- Upright shaft that turns a gripping jaw of a contest robot from a servo above it.
- Datum: the upper face of the jaw's bearing bracket; heights upward.
- Bush: plastic, bore 8.04 mm, from -4.5 to 1 mm.
- Thrust washer between bush and hub: bore 8.4 mm, from 1 to 2.6 mm.
- Jaw hub: bore 8.00 mm, from 2.6 to 22.6 mm, with an M4 set screw at 12.6 mm.
- Coupling to the servo: bore 8.00 mm, from 212.7 to 222.7 mm, with an M4 set screw at 217.7 mm. The servo's horn closes its upper end.
- Both set screws point the same way when the jaw is straight ahead.
- The shaft is pushed in from below, through bush and hub, after these are in place.
- Motion: 70°, back and forth. Torque: 0.9 N m lasting, 2.8 N m at stall. The jaw's tip is 74 mm from the axis.
- Dry indoor air, no lubrication. Two a year.

As the shaft goes in from below through everything, it can have no shoulder: one diameter from end to end. I use bright 303 stainless bar, which machines well and won't rust in a dry bush. It is faced, chamfered 0.5 mm at both ends, and ground to 7.96 mm. That gives 0.08 mm of play in the bush and lets it slide into the two 8.00 mm bores.

The length is 227.5 mm. It reaches 0.8 mm below the bush and stops 0.5 mm short of the servo's horn.

Two flats, each 6 mm long and 3.2 mm from the axis, take the set screws. They lie on the same side, so they also set the jaw's angle to the servo, and a burr from a screw stays below the running diameter.

At stall the round section sees 28 MPa. It twists about 1.1° over the 205 mm between the flats, or 1.4 mm at the jaw's tip; at the lasting torque it is under 0.5 mm.

The part in CadQuery (millimetres):

```python
"""Jaw shaft, upright, with its lower end at z = 0: 5.3 below the bracket's upper face.
SHAFT_Z, JAW_Z and the other heights of neighbours count from the table under the robot, 39.3 below that face."""

import cadquery as cq

WALL = 2
PLATE = 3
DECK_Z = 275
DECK_TOP = DECK_Z + WALL
CASTOR_H = 29.5
NUT = {2: (4, 1.6), 3: (5.5, 2.4), 4: (7, 3.2), 8: (13, 6.8), 10: (16, 5)}
BRACKET_TOP = CASTOR_H + NUT[8][1] + PLATE
SHAFT_D, SHAFT_PLAY, SHAFT_Z, SHAFT_FLAT = 8, 0.04, (34, 261.5), 0.8
EDGE = 0.5  # chamfer of turned pieces
BUSH_FLANGE_T = 1
THRUST_WASHER = (8.4, 16, 1.6)  # bore, outside diameter, thickness; lies between bush and hub
JAW_HUB = 20
JAW_Z = BRACKET_TOP + BUSH_FLANGE_T + THRUST_WASHER[2] + JAW_HUB / 2
COUPLING_L = 10
EAR_T = 2.5
HORN_FACE = 17.5
SERVO_Z = DECK_TOP + EAR_T
COUPLING_TOP = SERVO_Z - HORN_FACE
SHAFT_FLATS, SHAFT_FLAT_L = (JAW_Z - SHAFT_Z[0], COUPLING_TOP - COUPLING_L / 2 - SHAFT_Z[0]), 6  # for the set screws


def span(pair):
    return pair[1] - pair[0]


shaft = (
    cq.Workplane("XY")
    .circle((SHAFT_D - SHAFT_PLAY) / 2)
    .extrude(span(SHAFT_Z))
    .faces("<Z or >Z")
    .edges()
    .chamfer(EDGE)
)
for z in SHAFT_FLATS:
    shaft = shaft.cut(
        cq.Workplane("XY")
        .box(SHAFT_D, SHAFT_D, SHAFT_FLAT_L, centered=(True, False, True))
        .translate((0, SHAFT_D / 2 - SHAFT_FLAT, z))
    )

result = shaft
```
